A sliding yoke has to be pulled upward with 1,500 N to tighten a chain round a pipe, and this part carries the pull from a hand-turned M16 nut. The datum is a 20 mm spot face on the yoke. Below it a 12 mm bore runs 17 mm down into an open window, crossed 7 mm down by a 4 mm spring pin. Above it the part passes a 16.5 mm hole in a fixed plate. As the yoke travels, the nut's lower face works from 63 to 121 mm above the datum, and the nut is 17 mm deep. There is free height up to 250 mm. It works outdoors in spray, and 40 are made a year.

The part is a long tie with a thread, so I turn it from bright C45 bar against the tailstock and zinc-plate it against the spray.

A 12 mm spigot, 15 long, fills the yoke's bore and ends 2 mm short of the window. The 16 mm shank rests on the spot face, so the screw stands square. A 4 mm cross hole, 7 below the shoulder, takes the pin, which carries the pull and keeps the screw from turning with the nut. The spigot is weakest there: 113 − 48 = 65 mm², or 23 MPa at 1,500 N.

The M16 thread starts 50 mm up, 13 below the nut's lowest position, and runs to the end at 200. The nut needs it only up to 138. The first 50 mm stay plain.

CAD program (CadQuery, mm):

```python
"""Tension screw."""

import cadquery as cq

PLAY = 0.04  # running and sliding fits, off the shaft
SPROCKET_Z = 126
YOKE_TOP = 80
YOKE_PIN_Z = 71
YOKE_SEAT = (20, 2)
SCREW_D = 16
SCREW_TOP = 404
SCREW_SPIGOT = (12, 15)
SCREW_Z = SPROCKET_Z + YOKE_TOP - YOKE_SEAT[1]
SCREW_PIN_Z = SPROCKET_Z + YOKE_PIN_Z - SCREW_Z

spigot = (
    cq.Workplane("XY")
    .circle((SCREW_SPIGOT[0] - PLAY) / 2)
    .extrude(-SCREW_SPIGOT[1])
    .faces("<Z")
    .chamfer(1)
)
pin_hole = cq.Workplane("XZ", origin=(0, 0, SCREW_PIN_Z)).circle(4 / 2).extrude(SCREW_D, both=True)

screw = (
    cq.Workplane("XY")
    .circle(SCREW_D / 2)
    .extrude(SCREW_TOP - SCREW_Z)
    .edges("%CIRCLE")
    .chamfer(1)
    .union(spigot)
    .cut(pin_hole)
)

result = screw
```
